This is the middle of a rover's cross-beam, the piece on which the beam rocks. Two beam arms, 50 x 50 mm 6061 box section, butt against its left and right sides, in line with the hinge axis.

The hinge runs lengthwise through it. A 30 mm pin is clamped between two plates 100 mm apart. On it sit two taper roller bearings, back to back, 55 mm outside and 17 mm wide, with a 36 mm spacer between their inner rings. The inner rings bear on the plates; the hub must not. Leave 0.1 mm for the fork to draw shut.

Each wheel pushes up with 2.0 kN in a bump, 601 mm from the axis, so 1.2 kN m bends the hub. The beam rocks 27° each way. 200 a year.

The arms are weldable box section, so the hub is a solid block of the same 6061: 70 mm square bar with 6 mm corners. The flat sides give each 50 mm arm room for a weld all round, and 7.5 mm of metal remains above and below the bearings.

It is 97.9 mm long. Each bearing stands 1 mm proud, which makes 99.9 mm between plates 100 apart, and the hub never rubs.

Through the bore the section still has about 2.04 million mm⁴, so the bump gives 1.2 kN m x 35 mm / 2.04 million = 21 MPa.

Welding would distort finished seats, so they are bored afterwards, 0.035 mm under the rings' size for grip. Between them the bore narrows to 37 mm and holds the 36 mm spacer in line until the pin comes.

The model, in CadQuery:

```python
"""Beam hub. The hinge axis, lengthwise in the rover, is z here; z = 0 is midway between the plates."""

import cadquery as cq

LEAD_IN = 0.5
SEAT_GRIP = 0.035  # P7: a bearing's seat in aluminium is so much smaller than its outer ring
TOWER_GAP = 100
PROUD, FORK_PLAY, CUP_RELIEF = 1, 0.1, 3  # a cone stands proud of its sleeve, and bears straight on the fork that its pin draws shut
HUB = 70
HUB_L = TOWER_GAP - 2 * PROUD - FORK_PLAY
HUB_CORNER = 6
B32004, B32006 = (20, 42, 15, 12), (30, 55, 17, 13)  # taper rollers, back to back: bore, outside, width, width of the cup
HINGE_SPACER_D = 36
HUB_BORE = HINGE_SPACER_D + 1
RELIEF_D = {B32006: 49, B32004: 37}  # behind a cup, clear of the rollers' cage


def bearing_seats(length, bearing, bore):
    """The bore of a sleeve with a taper roller bearing in each end."""
    half, seat, relief = length / 2, (bearing[1] - SEAT_GRIP) / 2, RELIEF_D[bearing] / 2
    floor = half + PROUD - bearing[2]
    upper = [(bore / 2, floor - CUP_RELIEF), (relief, floor - CUP_RELIEF), (relief, floor), (seat, floor), (seat, half - LEAD_IN), (seat + LEAD_IN, half), (0, half)]
    lower = [(r, -z) for r, z in upper[::-1]]
    return cq.Workplane("XZ").polyline(lower + upper).close().revolve(360, (0, 0, 0), (0, 1, 0))


hub = (
    cq.Workplane("XY")
    .box(HUB, HUB, HUB_L)
    .edges("|Z")
    .fillet(HUB_CORNER)
    .cut(bearing_seats(HUB_L, B32006, HUB_BORE))
)

result = hub
```
